In a toggle clamp one pin joins the piston rod to the link and carries the two rollers that take the link's thrust. Distances run from the centre plane.

- Link: a fork 9.8 mm wide with a 4.1 mm slot. The pin is fixed in both cheeks, whose seats are bored to suit it.
- Rod end: an eye 3.9 mm wide in the slot, with a bronze bush bored to suit. It swings about 80° under 1.8 kN.
- Rollers: one each side, from 5 to 18.8 mm. They run on 2 mm needles directly on the pin, which is 20 mm there. Each carries 7 kN rolling and 30 kN standing.
- Roller caps: 8.02 mm shanks, 6 mm long, pressed into the pin's ends; their discs sit at 18.9 mm.
- The races must not be scored at assembly. 3,000 a year.

The pin's ends are needle races, so it is turned in 100Cr6, hardened and ground.

Its middle grows in steps from left to right: 20.5 mm in the left cheek, 21.5 mm in the rod end's bush and 22 mm in the right cheek. Pushed in from the right, the pin presses only in its own two seats, and neither 20 mm race rubs through a tight hole. The step up to 21.5 mm meets the left cheek and stops the pin in place. Short cones lead into both seats.

At 37.8 mm long, the pin ends where the roller caps seat. An 8 mm bore runs right through for their shanks.

The worst bending is in the left seat. With 30 kN acting 8.4 mm from the middle of the cheek, it sees about 310 MPa, which hardened bearing steel carries easily.

The part in build123d (millimetres):

```python
"""Rod pin. Its two ends are the inner races of the rollers."""

from build123d import *

LEAD = 0.5  # lead-in chamfer of bores and shaft ends
EYE_W = 3.9
PIN_D = 20
SIDE_PLAY = 0.1
LINK_FORK_W = 9.8
LINK_SLOT_W = EYE_W + 2 * SIDE_PLAY
ROD_PIN_STEPS = (20.5, 21.5, 22)
ROLLER_W = 13.8
ROLLER_AT = LINK_FORK_W / 2 + SIDE_PLAY
ROD_PIN_L, ROD_PIN_BORE = 2 * (ROLLER_AT + ROLLER_W + SIDE_PLAY), 8


def turned(*profile):
    """A solid of revolution about z through (diameter, z)."""
    with BuildPart() as solid:
        with BuildSketch(Plane.XZ):
            Polygon(*[(d / 2, z) for d, z in profile], align=None)
        revolve(axis=Axis.Z)
    return solid.part


def hole(*steps, lead=LEAD):
    """The room of a stepped hole (diameter, depth) below z = 0, with a chamfered mouth."""
    mouth = steps[0][0] + 2 * lead
    profile, top = [(0, 0), (mouth, 0)] if lead else [(0, 0)], lead
    for diameter, depth in steps:
        profile += [(diameter, -top), (diameter, -depth)]
        top = depth
    return turned(*profile, (0, -top))


def facing(point, normal):
    return Plane(origin=point, z_dir=normal).location


def stepped(steps, slot, width):
    """The profile of a pin across a fork; a short cone leads into each seat."""
    left, journal, right = steps
    return [(left - 0.5, -width / 2), (left, LEAD - width / 2), (left, -slot / 2), (journal, -slot / 2), (journal, slot / 2), (right, slot / 2 + LEAD), (right, width / 2)]


ROD_PIN_PROFILE = [(PIN_D - 2 * LEAD, -ROD_PIN_L / 2), (PIN_D, LEAD - ROD_PIN_L / 2), *stepped(ROD_PIN_STEPS, LINK_SLOT_W, LINK_FORK_W), (PIN_D, LINK_FORK_W / 2),
                   (PIN_D, ROD_PIN_L / 2 - LEAD), (PIN_D - 2 * LEAD, ROD_PIN_L / 2)]

with BuildPart() as pin:
    add(turned((0, -ROD_PIN_L / 2), *ROD_PIN_PROFILE, (0, ROD_PIN_L / 2)))
    with Locations(*[facing((0, 0, s * ROD_PIN_L / 2), (0, 0, s)) for s in (-1, 1)]):
        add(hole((ROD_PIN_BORE, ROD_PIN_L / 2)), mode=Mode.SUBTRACT)

result = pin.part
```
